An inductive switch reports that a gripper holds a part by sensing the steel head of a screw on the jaw's end. This piece sets where that head stands. Datum: this piece's seat on the jaw's end with the jaw closed, measured outward along the screw.
- Screw: M2.5 × 8 cap screw, head 4.5 mm in diameter and 2.5 mm long, tightened to about 800 N. It also holds a 1 mm plate with a 2.7 mm hole, whose outer face is the datum.
- Switch: 4 mm in diameter, looking across the screw, its centre 2.5 mm from the datum. It is set to trip on steel at just under half cover.
- The jaw moves 4 mm inward as it opens. The switch should be on from 1 to 3.5 mm of that travel.
- Only the head may trip the switch.
- 3,000 a year, dry indoor use.

The switch covers 0.5 to 4.5 mm from the datum. With a spacer 3.5 mm long, the head lies at 3.5 to 6 mm when closed. After 1 mm of travel it covers the outer half of the switch, and at 3.5 mm the inner half, which are the two trip points asked for.

Steel would trip the switch by itself, and plastic would creep under the screw. Aluminium does neither, since a switch set for steel does not answer to it. I turn the spacer from 7075 and anodise it.

The body is 3.6 mm in diameter. On the plate it bears on 4.5 mm², so 800 N gives 180 MPa, well under this alloy's yield. The outer end has a 4.5 mm flange, as wide as the screw head, faced so that the head seats square.

The model, in CadQuery:

```python
"""Target spacer. Aluminium, which a switch set for steel does not answer to: only the screw's head is a target.

That head crosses one switch from 1 to 3.5 of the stroke, which reads as a part gripped. The other jaw's screw head reaches
the other switch in the last 0.5, which reads as open. With both off, the jaws have closed on nothing."""

import cadquery as cq

SPACER_D, SPACER_L, SPACER_FLANGE_D, SPACER_FLANGE_L, SPACER_HOLE, SPACER_BREAK = 3.6, 3.5, 4.5, 0.6, 2.6, 0.15

spacer = (
    cq.Workplane("XY")
    .circle(SPACER_D / 2)
    .extrude(SPACER_L - SPACER_FLANGE_L)
    .faces(">Z")
    .workplane()
    .circle(SPACER_FLANGE_D / 2)
    .extrude(SPACER_FLANGE_L)
    .faces(">Z")
    .edges()
    .chamfer(SPACER_BREAK)
    .faces(">Z")
    .workplane()
    .hole(SPACER_HOLE)
)

result = spacer
```
